Wire wound on a motor's steel teeth needs protection where it turns over the stack's end. One such piece sits on each end face. Take z = 0 on that face, z away from the steel, radii from the shaft's axis.

- Stack: twelve teeth, 4.3 mm wide, whose tips widen inside radius 17.7; slot floors at 25.1; slot mouths 2.2 mm wide; bore 34 mm. Epoxy up to 0.2 mm thick lines the slots. Three 1.2 mm holes at radius 26.2, 120° apart, the first on a tooth.
- Housing round it: 54 mm bore at the motor's front end, 55 mm at the rear. At the front, which has no circuit board, the motor's flange stands at z = 6.7. A rotor turns in the stack's bore, which stays clear.
- Coils of 0.7 mm wire, 25 turns. Their leads rise at radius 25.5 and end at z = 5.8. Seen from above, one stands 2.7 mm clockwise from the tooth's middle and the other 3.9 mm the other way.
- A circuit board lies at z = 4.2. It has two 1.6 mm holes at radius 25.6, opposite each other, midway between teeth.
- 130 °C, flame-retardant.
- 40,000 a year, one shape for both ends.

Glass-filled PBT of grade V0 stands the heat and moulds in thin sections. The piece parts at the face that lies on the steel.

A ring 53.6 mm across joins twelve bridges, one on each tooth. A bridge is 1.8 mm high, and its upper edges are rounded to 0.75 mm so that the wire bends without a sharp corner. At its inner end a wall rises to 4.2 mm and keeps the end turns out of the rotor's bore. The ring has the same height, so the board rests on it.

Grooves in the ring, 0.75 mm wide, hold each 0.7 mm lead upright under its hole in the board. Three pegs of 0.96 mm enter the steel's 1.2 mm holes with play. Two posts of 1.4 mm stand 2.2 mm above the ring and find the board before the leads do. At the front end they stop 0.3 mm short of the flange. A flat on the rim takes the gate, so its scar can't touch the housing.

The part in CadQuery (millimetres):

```python
"""End insulator."""

import math
import cadquery as cq

DRAFT = 1
SLOTS = 12
TOOTH_W, SHOE, SLOT_FLOOR, SLOT_MOUTH = 4.3, 17.7, 25.1, 2.2  # shoe and floor from the axis
PEG_D, PEG_L, PEG_R, PEGS = 1.2, 2, 26.2, 3  # their holes lie near the rim, where they don't choke the teeth's roots
COAT_ROOM = 0.2
INSULATOR_D, INSULATOR_BORE, INSULATOR_H, PAD_H, PAD_R = 53.6, 34, 4.2, 1.8, 0.75
INSULATOR_RING_BORE, INSULATOR_FLAT = 50.6, 26.3  # the flat keeps the gate's scar off the housing
POST_D = 1.4
POST_H = 2.2
POST_R = 25.6
POSTS = 2
WIRE_D = 0.7
WIRE_PITCH = 0.71
WIRE_GAP = 0.02
LAYER_STEP = WIRE_PITCH * math.sqrt(3) / 2  # each lies in the grooves of the one below
COIL_V = TOOTH_W / 2 + COAT_ROOM + WIRE_GAP + WIRE_D / 2
LEAD_R = 25.5
LEAD_GROOVE = 0.75
COIL_ENDS = [(math.sqrt(LEAD_R**2 - v**2), v) for v in (-COIL_V, COIL_V + 2 * LAYER_STEP)]  # start and finish


def slope(degrees):
    return math.tan(math.radians(degrees))


def mirrored(corners):
    return corners + [(x, -y) for x, y in reversed(corners)]


SHOE_TIP = (SHOE * math.sin(math.pi / SLOTS) - SLOT_MOUTH / 2) / math.cos(math.pi / SLOTS)  # from the tooth's middle

outer, bore, lean = INSULATOR_D / 2, INSULATOR_BORE / 2, slope(DRAFT / 2) * INSULATOR_H
flank, post = TOOTH_W / 2, POST_D / 2

pad = (
    cq.Workplane(origin=(SHOE - 0.2, 0, 0))
    .box(INSULATOR_FLAT - SHOE, TOOTH_W, PAD_H, centered=(False, True, False))
    .edges("|X and >Z")
    .fillet(PAD_R)  # the wire bends over this
)
shoe = (
    cq.Workplane()
    .polyline(mirrored([(bore - 1, SHOE_TIP - 0.4), (SHOE, SHOE_TIP), (SHOE, flank), (SHOE + COAT_ROOM, flank - 0.4)]))
    .close()
    .extrude(INSULATOR_H)  # keeps the end turns out of the bore
)
tooth = pad.union(shoe)

pin = (
    cq.Workplane("XZ", origin=(0, 0, INSULATOR_H))
    .polyline([(0, 0), (post, 0), (post, POST_H - 0.5), (post - 0.3, POST_H), (0, POST_H)])
    .close()
    .revolve(360, (0, 0), (0, 1))
)

ring_bore = (
    cq.Sketch()
    .circle(INSULATOR_RING_BORE / 2)
    .regularPolygon((SLOT_FLOOR - COAT_ROOM) / math.cos(math.pi / SLOTS), SLOTS, mode="i")
    .clean()
)
flat = (
    cq.Workplane("XZ")
    .polyline([
        (-INSULATOR_FLAT, 0),
        (-INSULATOR_FLAT + lean, INSULATOR_H),
        (-outer - 1, INSULATOR_H),
        (-outer - 1, 0),
    ])
    .close()
    .extrude(outer, both=True)
)
grooves = (
    cq.Workplane()
    .pushPoints([(u - 0.5, v) for u, v in COIL_ENDS])
    .slot2D(1 + LEAD_GROOVE, LEAD_GROOVE)
    .extrude(INSULATOR_H)
)
pegs = cq.Workplane().polarArray(PEG_R, 0, 360, PEGS).circle(PEG_D / 2 - 0.12).extrude(-PEG_L)
slots = cq.Workplane().polarArray(0, 0, 360, SLOTS)
posts = cq.Workplane().polarArray(POST_R, 180 / SLOTS, 360, POSTS)

insulator = (
    cq.Workplane(obj=cq.Solid.makeCone(outer, outer - lean, INSULATOR_H))
    .cut(cq.Workplane().placeSketch(ring_bore).extrude(INSULATOR_H, taper=-DRAFT / 2))
    .cut(flat)
    .cut(slots.eachpoint(lambda loc: grooves.val().moved(loc)))
    .union(slots.eachpoint(lambda loc: tooth.val().moved(loc)))
    .cut(cq.Workplane(obj=cq.Solid.makeCone(bore, bore + lean, INSULATOR_H)))
    .union(pegs)
    .union(posts.eachpoint(lambda loc: pin.val().moved(loc)))
)

result = insulator
```
